On top of a drone's body, this part holds the flight battery, which crews change by hand between flights. One per aircraft, 40 a year. The datum is the tray's centre on the flat deck.

- Battery: 176 (x) x 168 (y) x 68 mm, 4.3 kg. It rests on two foam strips, 18 x 150 x 2 mm, along y at x = ±72.
- Two straps, 22 x 1.5 mm, go round battery and tray floor at x = ±52. They must stay in place when the battery is out.
- The deck has four M3 clearance holes at (±72, ±55).
- Six deck screws with 5.7 mm heads, at (±112, 0) and (±56, ±97), must stay in reach.
- Landings at 3 g; the battery must not slide sideways in flight.
- Showers and sun. Keep it light.

A shallow box with strap ways under its floor would need a costly mould, and 40 a year can't carry one. It is printed in PA12 powder, standing on edge so that the wide floor stays flat.

The inside is 182 x 174 mm, which leaves 3 mm round the battery for a quick drop-in. Straps and foam strips grip the battery, and walls 2.5 mm thick and 28 mm high catch it if it slips. At 187 x 179 mm outside, the tray passes between the deck's screw heads.

The floor is 5 mm thick. Channels 2 mm deep under it let the straps pass without lifting the tray off the deck, and slots at the battery's edge lead them up. The four screw heads sink into 2 mm recesses, because the foam strips lie over them. Two windows in the floor, between the straps, save weight.

A wall that stood on the deck all round would let a shower collect under the battery. So both strap channels run on through the walls at their ends, and a groove 10 mm wide and 2 mm deep leads under the floor from each of the two windows out through the nearest wall.

Two more windows at the sides, from x = ±75 to ±87, would save about 11 g, but would also take away 6 of the 18 mm of floor under each foam strip, over 90 mm of its length. So the floor has none there.

CAD program (build123d, mm):

```python
"""Battery tray."""

from build123d import *

M3_CLEAR = 3.4
BATTERY = (176, 168, 68)
TRAY_PLAY, TRAY_WALL, TRAY_H, TRAY_FLOOR, TRAY_BOLTS = 3, 2.5, 28, 5, (144, 110)
STRAP_X = 52
STRAP_W = 22
STRAP_T = 1.5
DRAIN = (10, 2)  # width and depth of the groove from each window
CUT = Mode.SUBTRACT
STANDING = (Align.CENTER, Align.CENTER, Align.MIN)
SIDES = (1, -1)


def facing(at, way):
    """A place whose z axis points that way."""
    return Plane(origin=at, z_dir=way).location


def rod(d, start, end, mode=Mode.ADD):
    way = Vector(end) - Vector(start)
    with Locations(facing(start, way)):
        Cylinder(d / 2, way.length, align=STANDING, mode=mode)


def bore(d, start, end):
    rod(d, start, end, CUT)


def slab(xs, ys, zs, mode=Mode.ADD):
    with Locations((sum(xs) / 2, sum(ys) / 2, sum(zs) / 2)):
        Box(abs(xs[1] - xs[0]), abs(ys[1] - ys[0]), abs(zs[1] - zs[0]), mode=mode)


def across(width):
    return (-width / 2, width / 2)


def grid(at, pitch):
    return [(at[0] + sx * pitch[0] / 2, at[1] + sy * pitch[1] / 2) for sx in SIDES for sy in SIDES]


w, l = BATTERY[0] + 2 * TRAY_PLAY, BATTERY[1] + 2 * TRAY_PLAY
with BuildPart() as tray:
    with BuildSketch():
        RectangleRounded(w + 2 * TRAY_WALL, l + 2 * TRAY_WALL, 5)
    extrude(amount=TRAY_H)
    with BuildSketch(Plane.XY.offset(TRAY_FLOOR)):
        RectangleRounded(w, l, 5 - TRAY_WALL)
    extrude(amount=TRAY_H, mode=CUT)
    with BuildSketch():  # lightening windows, clear of the foam strips
        with GridLocations(0, l / 2 - 4, 1, 2):
            RectangleRounded(2 * STRAP_X - STRAP_W - 14, l / 2 - 18, 8)
    extrude(amount=TRAY_FLOOR, mode=CUT)
    for s in SIDES:  # each strap passes through the floor and under it
        xs = (s * STRAP_X - STRAP_W / 2 - 1, s * STRAP_X + STRAP_W / 2 + 1)
        slab(xs, across(l + 2 * TRAY_WALL), (0, STRAP_T + 0.5), CUT)  # out through the walls, as a drain
        for t in SIDES:
            slab(xs, (t * (BATTERY[1] / 2 - 0.5), t * l / 2), (0, TRAY_FLOOR), CUT)
        slab(across(DRAIN[0]), (s * l / 4, s * (l / 2 + TRAY_WALL)), (0, DRAIN[1]), CUT)  # drains a window
    for at in grid((0, 0), TRAY_BOLTS):
        bore(M3_CLEAR, (*at, 0), (*at, TRAY_FLOOR))
        bore(6.5, (*at, TRAY_FLOOR - 2), (*at, TRAY_FLOOR))

result = tray.part
```
